Two ball bearings carry a track roller on a fixed pin. Something must keep their inner rings apart when they are clamped.

- Pin: 20 mm diameter, straight through both bearings.
- Bearings: 20 mm bore, inner rings 27 mm across. Their facing sides are 92 mm apart, set by shoulders under the outer rings.
- An M10 screw and cap press the outboard inner ring toward a shoulder beyond the inboard one, with up to 20 kN.
- The roller turns round the part, with a 28 mm bore.
- The part stands still, and damp may reach it.

The clamp force has to pass from ring to ring without loading the balls. That calls for a stiff tube exactly as long as the gap: 92 mm, faced square at both ends. If it were missing, the screw would pull the inner rings together against the outer rings' shoulders.

The outside is 26 mm. This bears on the inner rings only and leaves 1 mm all round inside the turning roller. The bore is 20.5 mm, which slides over the pin without needing a fit along its length.

The section is π/4 × (26² − 20.5²) = 201 mm², so 20 kN gives 100 MPa, and 156 on the ends, where 0.5 mm chamfers leave 128 mm². Steel C45 carries that with little shortening, where aluminium would shorten three times as much. It is turned and drilled from bar, then zinc-plated against damp.

The part in build123d (millimetres):

```python
"""Roller spacer."""

from build123d import *

ROLLER_BEARING_OUT = 46


def outline(corners, plane=Plane.XY):
    """Sketch through corners (u, v) or (u, v, radius)."""
    with BuildSketch(plane) as sketch:
        Polygon(*[c[:2] for c in corners], align=None)
        for c in corners:
            if len(c) > 2 and c[2]:
                fillet(sketch.vertices().sort_by_distance((c[0], c[1], 0))[0], c[2])
    return sketch.sketch


def turned(outside, inside=(), start=0, edge=0.5, plane=Plane.XY, mode=Mode.ADD):
    """A body of revolution about the plane's normal. Steps are (diameter, end) or (diameter, end diameter, end); square outer corners are chamfered."""
    def run(steps):
        z, points = start, []
        for step in steps:
            points += [(step[0] / 2, z), (step[-2] / 2, step[-1])]
            z = step[-1]
        return points
    loop = run(outside) + run(inside or [(0, outside[-1][-1])])[::-1]
    loop = [Vector(*p) for p, before in zip(loop, loop[-1:] + loop) if p != before]
    corners = []
    for a, b, c in zip(loop[-1:] + loop, loop, loop[1:] + loop[:1]):
        u, v = (b - a).normalized(), (c - b).normalized()
        broken = edge and b.X > 0 and u.cross(v).Z > 0.99 and min((b - a).length, (c - b).length) > 2.1 * edge
        corners += [b - u * edge, b + v * edge] if broken else [b]
    section = outline([(p.X, p.Y) for p in corners], Plane(plane.origin, x_dir=plane.x_dir, z_dir=-plane.y_dir))
    revolve(section, Axis(plane.origin, plane.z_dir), mode=mode)


with BuildPart() as p:
    turned([(26, ROLLER_BEARING_OUT)], [(20.5, ROLLER_BEARING_OUT)], -ROLLER_BEARING_OUT)

result = p.part
```
